Each side of a robot arm's shoulder is an open casting that needs a cover; 400 a year in all. It keeps fingers and dust out and is the face that customers see.

Datum: the flat seam, with u along the cheek from the centre of its larger end.
- The casting's edge: a 46.5 mm radius at u 0 and a 43.5 mm radius at u 88, joined by hollow flanks of 36 mm radius centred at u 46.5, 68.5 mm to each side.
- M3 threads at u 127.5 on the middle line; at u 77, ±37.5; at u 31, ±31.5; at u −22, ±36.5.
- On one side of the arm, pulleys and shafts stand 8 mm above the seam, within 17 mm of u 88 and of u −2, with a belt between them. On the other side a bundle of leads, with its clip, stands 7.5 mm above it near the middle line.
- It comes off for service. Dry indoor air.

The edge and the screws are symmetrical about the middle line, so one shape can serve both sides if it clears the pulleys as well as the leads. That gives 400 pieces a year from one mould, and I mould it in ABS.

The wall is 2.5 mm and the cover is 11.5 mm high, so its inside is 9 mm above the seam and clears the shafts by 1 mm. The sides have about 2° of draft and the upper edge is rounded. On both flanks a scallop drops the face to 5.5 mm. It lies outside the belt and the leads, and it stiffens the flat top.

Each screw sits in a recess that runs out through the cover's side. The head bears on 2.5 mm of plastic right at the seam, so tightening does not bend the top, and the mould opens straight without slides. The holes are 3.6 mm, to take up shrinkage over seven screws.

CAD program (CadQuery, mm):

```python
"""Cheek cover."""

from math import acos, atan2, cos, degrees, hypot, radians, sin, tan
import cadquery as cq

DRAFT = tan(radians(1.1))
SHELL = 2.5  # wall of the covers
RECESS_D = 7  # round a cover screw's head
COVER_HOLE = 3.6  # for M3 in moulded and sintered pieces
LOBES = 88
LOBE_R, HEAD_R, WAIST_R = 46.5, 43.5, 36
CHEEK = [(0, 0, LOBE_R), (46.5, -68.5, -WAIST_R), (LOBES, 0, HEAD_R), (46.5, 68.5, -WAIST_R)]  # along and across the cheek
CHEEK_Y, SCALLOP_Y, CHEEK_COVER_Y = 68, 73.5, 79.5
SCALLOP = [(13, 58, 38), (48, 72, 47)]
CHEEK_SCREWS = [(LOBES + 39.5, 0)] + [(u, s * n) for u, n in ((77, 37.5), (31, 31.5), (-22, 36.5)) for s in (1, -1)]
CHEEK_WAYS = [(39.5, 0)] + [(u, s * n) for u, n in ((-11, 37.5), (15.5, 37), (-22, 36.5)) for s in (1, -1)]  # from each screw straight to the edge


def polar(r, angle, centre=(0, 0)):
    return (centre[0] + r * cos(radians(angle)), centre[1] + r * sin(radians(angle)))


def tangents(circles, inset=0):
    """For each circle of a counter-clockwise chain: where the outline meets it, its middle, and where it leaves."""
    circles = [(x, y, r - inset) for x, y, r in circles]
    normals = [degrees(atan2(b[1] - a[1], b[0] - a[0]) - acos((a[2] - b[2]) / hypot(b[0] - a[0], b[1] - a[1]))) for a, b in zip(circles, circles[1:] + circles[:1])]
    arcs = []
    for (x, y, r), start, end in zip(circles, normals[-1:] + normals[:-1], normals):
        sweep = (end - start) % 360 if r >= 0 else -((start - end) % 360)
        arcs.append((polar(r, start, (x, y)), polar(r, start + sweep / 2, (x, y)), polar(r, end, (x, y))))
    return arcs


def wrap(circles, inset, z):
    """The outline at height z round a chain of circles joined by tangents, drawn in by inset."""
    arcs = tangents(circles, inset)
    start, middle, end = arcs[0]
    outline = cq.Workplane(origin=(0, 0, z)).moveTo(*start).threePointArc(middle, end)
    for start, middle, end in arcs[1:]:
        outline = outline.lineTo(*start).threePointArc(middle, end)
    return outline.close().val()


def tapered(circles, *levels):
    """The solid between outlines at (height, inset)."""
    return cq.Workplane(obj=cq.Solid.makeLoft([wrap(circles, inset, z) for z, inset in levels], True))


def dome(circles, height, edge, wall):
    """A flat cap with 2 degrees of draft and a rounded edge; with wall, the room inside it."""
    levels = [(z, wall + z * 2 * DRAFT) for z in (-1 if wall else 0, height - wall)]
    return tapered(circles, *levels).faces(">Z").edges().fillet(max(edge - wall, 1))


def cheek_cover_body(wall=0):
    height, floor = CHEEK_COVER_Y - CHEEK_Y, SCALLOP_Y - CHEEK_Y - wall
    body = dome(CHEEK, height, 4.5, wall)
    for s in (1, -1):
        scallop = [(u, s * n, r) for u, n, r in SCALLOP]
        body = body.cut(tapered(scallop, *[(z, (height - z) * 0.8 - 1.28 * wall) for z in (floor, height + 1)]))
    return body


# The outside, with a recess open to the edge round each screw; and the room inside
top = CHEEK_COVER_Y - CHEEK_Y + 2
outside = cheek_cover_body()
room = cheek_cover_body(SHELL)
for (x, y), (u, n) in zip(CHEEK_SCREWS, CHEEK_WAYS):
    reach = 8 / hypot(u, n)
    recess = [(x, y, RECESS_D / 2), (x + u * reach, y + n * reach, RECESS_D / 2 + 1.2)]
    outside = outside.cut(tapered(recess, *[(z, (SHELL - z) * DRAFT) for z in (SHELL, top)]))
    room = room.cut(tapered(recess, *[(z, -2 - z * DRAFT) for z in (-3, top)]))

screw_holes = cq.Workplane(origin=(0, 0, -1)).pushPoints(CHEEK_SCREWS).circle(COVER_HOLE / 2).extrude(SHELL + 1)

result = outside.cut(room).cut(screw_holes)
```
